A small green window in the front wall of a toy gamepad shows the light of an indicator inside. It sits in a round hole of 5.0 mm in a wall 1.8 mm thick. Measured from the wall's outer face, the edge of a circuit board stands 3.8 mm in, and the window must stay clear of it. It is fitted from inside before the board.

Children will press on it and pick at it, and it must not come out: loose, it would be a small part that can be swallowed. The pad gets dropped and carried in dry places. Quantity: 100,000 a year, one in each pad.

A loose lens is the danger here, so the shape itself stops it from leaving. A flange, 6.4 mm across and 1 mm thick, lies behind the 5 mm hole, and no pull from outside can bring it through. Glue on the flange holds it against a push from outside.

The plug is 4.8 mm across, 0.1 mm a side in the hole, and 1.85 mm long, so it fills the wall and its face ends about flush, with little to pick at. Its front edge has a chamfer of 0.3 mm, which helps it into the hole. With the flange it is 2.85 mm deep, which stays clear of the board.

Polycarbonate, tinted green and moulded, passes the light and doesn't crack in a drop as brittle clear plastics may.

The part in CadQuery (millimetres):

```python
"""Lens. Its face is at z = 0 and its flange, inside the wall, at the top."""

import cadquery as cq

PLAY = 0.1  # a side, in running fits and registers
LEAD = 0.3  # lead-in chamfers
PAD_WALL = 1.8
LENS_D = 5

result = (
    cq.Workplane("XY")
    .circle(LENS_D / 2 - PLAY)
    .extrude(PAD_WALL + 0.05)
    .faces("<Z")
    .chamfer(LEAD)
    .faces(">Z")
    .workplane()
    .circle((LENS_D + 1.4) / 2)
    .extrude(1)
)
```
